The aluminium bracket of a robot's welding torch must stay electrically apart from the six M6 screws that pass through it, at welding voltages of about 100 V. Each screw has a 12 mm washer and is tightened to about 5 kN; its hole in the bracket is 9 mm, at the floor of a 15 mm counterbore, and at the thinnest place only 6.5 mm of bracket lies below that floor. With six of these parts per robot, 6,000 are needed a year, and they must not fall out while the bracket is handled.

Two paths need closing: from the washer to the counterbore's floor, and from the screw to the side of the hole. A flanged bush closes the first, and centres the screw so that 1.5 mm of air guards the second wherever the shank doesn't reach. Phenolic laminate suits it, since it insulates and creeps far less under a tight screw than a soft plastic would.

The flange is 14 mm across and 2 mm thick, so it stands 1 mm beyond the washer all round. Nothing stands under the shank's end, so the flange is squeezed mainly in the ring that lies under the washer and over the floor, from 9 to 12 mm across. Under 5 kN that makes 5,000 / 49.5 = about 100 MPa. Laminated bar, loaded along its layers, takes about 150 MPa, so the flange holds with a factor of about 1.5.

The shank is 9.08 mm in a 9 mm hole, a light press fit that keeps it in place during assembly. It is 6 mm long, which stops 0.5 mm short of the far face at the thinnest place and so never props the joint open. A 6.1 mm bore guides the screw in the middle. The bush is turned from bar.

The part in build123d (millimetres):

```python
"""Screw bush."""

import math
from collections import namedtuple
from build123d import *

WAYS = {"+X": ((1, 0, 0), (0, 1, 0)), "-X": ((-1, 0, 0), (0, 1, 0)), "+Y": ((0, 1, 0), (1, 0, 0)),
        "-Y": ((0, -1, 0), (1, 0, 0)), "+Z": ((0, 0, 1), (1, 0, 0)), "-Z": ((0, 0, -1), (1, 0, 0))}
DRILL_POINT = 140
PRESS = 0.01
SLIP = 0.04
LEAD_IN = 0.5  # chamfer at the mouth of a bore
Turned = namedtuple("Turned", "outer inner edge", defaults=(None, 0.3))  # outlines as (radius, z), and the chamfer of the edges
Pocket = namedtuple("Pocket", "at length width radius height")  # at: the middle of its floor
Bore = namedtuple("Bore", "at steps seats", defaults=((),))  # steps: (d, depth from the mouth); seats: the diameters that fit
Notch = namedtuple("Notch", "at length depth", defaults=(1,))  # a V of 90 degrees along x; at: its middle, on the face


def facing(way, x=0, y=0, z=0):
    """A frame at a point, with its z along the way named."""
    return Location(Plane((x, y, z), x_dir=WAYS[way][1], z_dir=WAYS[way][0]))


def corners_of(length, width):
    return [(x * length / 2, y * width / 2) for x, y in ((-1, -1), (1, -1), (1, 1), (-1, 1))]


def oblong(length, width, radius, x=0, y=0):
    return [(x + u, y + v, radius) for u, v in corners_of(length, width)]


def stepped(z, *runs):
    """An outline from z on: (d, up to z) for a cylinder, (d0, d1, up to z) for a cone."""
    points = []
    for run in runs:
        points += [p for p in ((run[0] / 2, z), (run[-2] / 2, run[-1])) if p not in points[-1:]]
        z = run[-1]
    return points


HERE, MIDDLE = Location(), [(0, 0)]
SCREW_BUSH = Turned(stepped(-6, (9.08, 0), (14, 2)), stepped(-6, (6.1, 2)), 0.2)


def rounded_path(corners):
    """A closed outline as segments: (start, end) for a line, (start, middle, end, centre) for a corner's arc."""
    turns = []
    for before, here, after in zip([corners[-1], *corners], corners, [*corners[1:], corners[0]]):
        p = Vector(*here[:2])
        if len(here) == 2:
            turns.append((p, p, p, None))
            continue
        u, v = (Vector(*before[:2]) - p).normalized(), (Vector(*after[:2]) - p).normalized()
        half, inward = math.acos(u.dot(v)) / 2, (u + v).normalized()
        centre = p + inward * (here[2] / math.sin(half))
        turns.append((p + u * (here[2] / math.tan(half)), centre - inward * here[2], p + v * (here[2] / math.tan(half)), centre))
    path = []
    for turn, following in zip(turns, [*turns[1:], turns[0]]):
        if turn[3] is not None:
            path.append(turn)
        if (following[0] - turn[2]).length > 1e-6:
            path.append((turn[2], following[0]))
    return path


def outline(shape, at=HERE):
    """A sketch of a circle (x, y, d), or of corners (x, y[, radius])."""
    if isinstance(shape, tuple):
        face = Face(Wire.make_circle(shape[2] / 2, Plane(shape[:2], x_dir=(1, 0, 0))))
    else:
        face = Face(Wire([Edge.make_line(*s) if len(s) == 2 else Edge.make_three_point_arc(*s[:3]) for s in rounded_path(shape)]))
    return (face if face.normal_at().Z > 0 else -face).moved(at)


def half_section(piece):
    """The closed half section of a turned piece, with its square outside edges broken."""
    inner = piece.inner or [(0, piece.outer[0][1]), (0, piece.outer[-1][1])]
    ring, points = [Vector(*p) for p in (*piece.outer, *inner[::-1])], []
    for before, p, after in zip([ring[-1], *ring], ring, [*ring[1:], ring[0]]):
        u, v = p - before, after - p
        square = u.normalized().cross(v.normalized()).Z > 0.999
        if piece.edge and p.X > 0 and square and min(u.length, v.length) > 2.2 * piece.edge:
            points += [p - u.normalized() * piece.edge, p + v.normalized() * piece.edge]
        else:
            points.append(p)
    return [(round(p.X, 4), round(p.Y, 4)) for p in points]


def turn(profile, at=HERE, mode=Mode.ADD):
    """Revolves a turned piece's section, or corners (radius, z[, fillet]), about z."""
    corners = half_section(profile) if isinstance(profile, Turned) else profile
    revolve(outline(corners, at * facing("-Y")), Axis(at), mode=mode)


def point_length(d):
    return d / 2 / math.tan(math.radians(DRILL_POINT / 2))


def cutters(cut):
    """What a notch, a pocket, a stepped bore with its lead-ins, or a pattern of holes takes away."""
    if isinstance(cut, dict):
        return [solid for side in cut.values() for feature in side for solid in cutters(feature)]
    if isinstance(cut, Notch):
        rims = [outline(oblong(cut.length + 2 * r, 2 * r + PRESS, r), cut.at * Pos(0, 0, r - cut.depth)).outer_wire() for r in (SLIP, cut.depth + 1)]
        return [Solid.make_loft(rims, ruled=True)]
    if isinstance(cut, Pocket):
        is_round = cut.length == cut.width == 2 * cut.radius
        floor = outline((0, 0, cut.length) if is_round else oblong(cut.length, cut.width, cut.radius))
        return [Solid.extrude(floor, (0, 0, cut.height + 0.5)).moved(cut.at)]
    if isinstance(cut, Bore):
        corners, top, points = [(0, 0)], 0, MIDDLE
        for d, depth in cut.steps:
            corners += [(d / 2 + LEAD_IN, -top), (d / 2, -top - LEAD_IN)] if d in cut.seats else [(d / 2, -top)]
            corners, top = corners + [(d / 2, -depth)], depth
        corners.append((0, -top))
    else:
        runs = [(cut.sink[0], 0)] if cut.sink else []
        runs += [(cut.thread[0], -cut.thread[2])] if cut.thread else []
        top, points = cut.sink[1] + 0.5 if cut.sink else 0, cut.points
        corners = [(0, top), *stepped(top, *runs, (cut.d, -cut.depth)), (0, -cut.depth - point_length(cut.d))]
    tool = Solid.revolve(outline(corners, facing("-Y")), 360, Axis.Z)
    return [tool.moved(cut.at * Pos(x, y)) for x, y in points]


def machine(*cuts):
    if cuts:
        add([solid for cut in cuts for solid in cutters(cut)], mode=Mode.SUBTRACT)


def turned_piece(profile, *cuts):
    with BuildPart() as piece:
        turn(profile)
        machine(*cuts)
    return piece.part


result = turned_piece(SCREW_BUSH)
```
